In a 100 A switch, two copper bars grip a pair of fixed knives between them. Copper makes a poor spring, so a separate piece must press the bars together: about 19 N on each of the four knife faces, for 10,000 operations beside warm copper.

Heights y are from the rotor axis. With the knives in place, the outer faces of the bars are 8 mm apart. Their straight middle lies between y = 5 and 13. The bars rock on pegs at y = 8.1, and the knife contacts are centred at y = 17.3.

The piece goes into the rotor together with the bars. Its pocket there is at least 16.4 mm wide, with its floor no higher than y = 1.8. A lid lies 4.9 mm from the middle plane of the pair. Plan for 160,000 a year.

A U of spring strip round the back of the bars needs no fixing of its own. Its legs end at y = 12.5, between the pegs and the knives. To give 2 × 19 N at the knives, each tip must press with 38 × 9.2 / 4.4 = 79 N.

The strip is 0.6 mm thick and 16 mm wide, which uses the pocket's width. Over the 10.2 mm from tip to back this gives 79 × 10.2 / 0.96 mm³ = 840 MPa. That calls for hard-rolled 301 stainless, which also keeps its force when warm. Outside, the clip is 9.5 mm across at the bends, so it clears the lid by 0.15 mm.

The bends have an inside radius of 2.4 mm, four thicknesses, because hard strip cracks in tight ones. The shape shown is the fitted one, with legs that lean in by 1.1°; free, each leg stands 6.5° further in. It is stamped and bent.

With 79 N at its tip a leg bows by 0.2 mm. If the clip were 8 mm wide inside all along, just as wide as the bars, the legs would bear on the bars from the bend onward, and much of the force would go into the pegs instead of the knives. Over its 7.5 mm, a leg that bows by 0.2 mm turns its tip by 1.5 × 0.2 / 7.5 = 0.04. For the tip alone to touch, the leg must therefore stand 7.5 × 0.04 − 0.2 = 0.1 mm off the bar at the bend. It has 0.15 mm: the clip is 8.3 mm wide inside at the bends, and the fitted legs lean in to 8 mm at the tips.

CAD program (OpenSCAD, mm):

```openscad
// Contact clip. Its tips squeeze a pair of bars between middle peg and knives; free, its legs stand 6.5 degrees further in
// Drawn the other way up from the brief: y = 0 here is y = 5 there, and the legs, which point down here, point away from the rotor axis

$fn = 96;
eps = 0.01;

BAR_T = 2.5;
PEG_H = 1.5;
CLIP_T = 0.6;
CLIP_R = 2.4;
CLIP_W = 16;
CLIP_LEG = 7.5;
CLIP_GAP = 0.15;  // room between leg and bar at the bend, so that only the tips press

x = BAR_T + PEG_H;

// A filled arch with corners of radius r about the clip's bend centres, and straight legs below them that lean in by CLIP_GAP.
module arch(r, leg) {
    c = x + CLIP_GAP - CLIP_R;
    tip = c + r - CLIP_GAP;
    hull() {
        for (s = [1, -1])
            translate([s * c, 0])
                circle(r);
        translate([-tip, -leg])
            square([2 * tip, leg]);
    }
}

linear_extrude(height = CLIP_W, center = true)
    difference() {
        arch(CLIP_R + CLIP_T, CLIP_LEG);
        arch(CLIP_R, CLIP_LEG + eps);
    }
```
